- A mounting rail on the sloping side of a robot's cover, for lamps and cameras with clamps for the MIL-STD-1913 dovetail.
- It lies in a recess of the 3 mm plastic cover: 5.5 mm deep, with a flat floor 16.9 mm wide and sides that slope outward to 30 mm at the cover's face. The recess is 550 mm long.
- Two M4 button-head screws, heads 7.6 mm across and 2.2 mm high, go through the cover into lock nuts. They are 45 mm apart.
- Clamps must slide past the screws, and must not creep along the rail.
- Load: accessories of 1 kg, with jolts of 5 g, so 50 N.
- Outdoors.
- Needed: 300 a year.

The clamps dictate the section: a dovetail 21.2 mm wide and 9.5 mm high. Set straight on the recess's floor, its widest part would stand above the cover's face by only 0.7 mm. That is too low for many clamps. Their jaws grip the flanks under the widest part, which would lie 3.4 to 6.2 mm up, and the recess would leave them only 4.4 mm beyond that part at the cover's face and 1.9 mm at the flanks' foot. A 5 mm cross bolt in a cross slot would have its axis 9 mm up, so a head over 7 mm across would strike the cover.

So I make the dovetail's foot 6 mm taller, and the rail 15.5 mm high. The flanks now begin 9.4 mm up, 3.9 mm above the cover's face, and a cross bolt's head has room up to 19 mm across. Stock dovetail extrusions lack that foot, so I saw 25 x 20 mm bar of 6061-T6 to 142 mm and mill it: first the foot and the flanks above it, then, held by the foot, the rest. The foot is 15.6 mm wide and fits the 16.9 mm floor.

The screw heads must lie below the clamps. An 8 mm wide slot, 67 mm long, is sunk along the middle and leaves a 9.5 mm floor, so that the walls beside it stay low and stiff under a clamp's squeeze. The heads then end 11.7 mm up, under the cross slots' floors at 12.5 mm. The two 4.5 mm holes sit in that slot, 45 mm apart. The screws are M4 x 20: through the floor, the 3 mm cover and a 5 mm lock nut, they leave 2.5 mm over.

Nine cross slots, 7.5 mm wide and 3 mm deep at 15 mm pitch, stop a clamp's lug from creeping. That is wider spaced than the standard's own slots: single-lug clamps fit with some play, but mounts with two lugs at the standard pitch do not. How well the plastic cover stands 50 N jolts, whose lever the taller foot lengthens by 6 mm, has to be tested.

The model, in CadQuery:

```python
"""Rail."""

import cadquery as cq

CLEAR = {2.5: 2.9, 3: 3.4, 4: 4.5, 5: 5.5, 6: 6.6, 10: 11}  # clearance holes, ISO 273 medium
RAIL_L = 142
RAIL_PITCH = 15
RAIL_SLOTS = 9
RAIL_SLOT = (7.5, 3)
RAIL_SECTION = [(7.8, 0), (7.8, 9.4), (10.6, 12.2), (10.6, 12.7), (7.8, 15.5)]  # half of a MIL-STD-1913 dovetail, its foot 6 mm taller to lift it out of the cover's recess
RAIL_LONG_SLOT, RAIL_FLOOR = (-31, 67, 8), 9.5  # its middle, length and width; what is left under it, for M4 x 20 screws
RAIL_SCREWS = (-56, -11)


def mirrored(corners):
    return [*corners, *[(-x, y) for x, y in corners[::-1]]]


RAIL_H = RAIL_SECTION[-1][1]

cross_slots = (
    cq.Workplane("XY", origin=(0, 0, RAIL_H))
    .rarray(RAIL_PITCH, 1, RAIL_SLOTS, 1)
    .rect(RAIL_SLOT[0], RAIL_L)
    .extrude(-RAIL_SLOT[1])
)
long_slot = (
    cq.Workplane("XY", origin=(RAIL_LONG_SLOT[0], 0, RAIL_FLOOR))
    .slot2D(*RAIL_LONG_SLOT[1:])
    .extrude(RAIL_H)
)
screw_holes = (
    cq.Workplane("XY")
    .pushPoints([(x, 0) for x in RAIL_SCREWS])
    .circle(CLEAR[4] / 2)
    .extrude(RAIL_H)
)

rail = (
    cq.Workplane("YZ")
    .polyline(mirrored(RAIL_SECTION))
    .close()
    .extrude(RAIL_L / 2, both=True)
    .cut(cross_slots)
    .cut(long_slot)
    .cut(screw_holes)
)

result = rail
```
